A scanning head turns about a vertical axis below a gearmotor. The spindle joins the two.

Heights from the lower bearing's lower face:
- Two ball bearings, 12 x 21 x 5, at 0 to 5 and 30 to 35, with a loose sleeve between their inner rings. Those rings are 14.9 mm across outside.
- An M12 x 0.75 lock nut at 35 to 41 clamps the stack.
- The gearbox's face is at 50. Its 6 mm shaft reaches down to 39 and is cross-drilled 2 mm at 44.5.
- The head begins at -4, with a 12 mm bore down to -17 and a removable 4 mm cross pin at -10.
- Torque 1.2 N m at most; the head adds a tilting moment of 1.5 N m.
- 40 a year.

The bearings fix a 12 mm journal; the rest follows from clamping and pinning. A collar 4 mm thick sits under the lower bearing. At 14.5 mm across it touches only the inner ring, and its other side is the head's seat. The nut then pulls rings and sleeve against it.

With bearing centres 30 mm apart, 1.5 N m becomes 50 N on each. At the 4 mm cross hole, the same moment gives about 20 MPa, so free-cutting stainless 303 is strong enough and needs no coating on its fits.

Above the thread the spindle narrows to 10.8 mm, so that the nut slides on, and ends at 48, 2 mm below the gearbox. A 6 mm bore, 11 mm deep, takes the shaft. The 2 mm pin carries 1.2 N m as 200 N on each side, or 64 MPa in shear.

Journal, thread and bore are turned in one chucking, which keeps shaft and bearings in line.

CAD program (CadQuery, mm):

```python
"""Spindle."""

import cadquery as cq

DRILL_POINT = 0.3  # height of a drill's cone, in diameters
LIGHT_PRESS = 0.01
SLIP = 0.02
SWIVEL_BEARING = (12, 21, 5)
SWIVEL_SPAN = 35
SPINDLE_Z = (-16, 48)
SPINDLE_COLLAR = (14.5, 4)
CROSS_PIN_Z = 44.5
SWIVEL_SHAFT = 6
CROSS_PIN = (2, 10)
PIN_Z = -10
PIN_D = 4


def turned(profile):
    """Revolves corners (radius, z) about the z axis."""
    return cq.Workplane("XZ").polyline(profile).close().revolve(360, (0, 0), (0, 1))


def cross_bore(z, d):
    return cq.Workplane("YZ", origin=(0, 0, z)).circle(d / 2).extrude(r, both=True)


(low, top), r, (collar, thick), thread_end = SPINDLE_Z, SWIVEL_BEARING[0] / 2, SPINDLE_COLLAR, SWIVEL_SPAN + 6
spindle = turned([(0, low), (r - 0.5, low), (r - 0.01, low + 0.5), (r - 0.01, -thick), (collar / 2, -thick), (collar / 2, 0), (r, 0), (r, thread_end - 0.6),
                  (r - 0.6, thread_end), (r - 0.6, top), (0, top)])
drilled = turned([(0, top), (SWIVEL_SHAFT / 2, top), (SWIVEL_SHAFT / 2, top - 11), (0, top - 11 - DRILL_POINT * SWIVEL_SHAFT)])

result = (
    spindle.cut(drilled)
    .cut(cross_bore(CROSS_PIN_Z, CROSS_PIN[0] - LIGHT_PRESS))
    .cut(cross_bore(PIN_Z, PIN_D + SLIP))
)
```
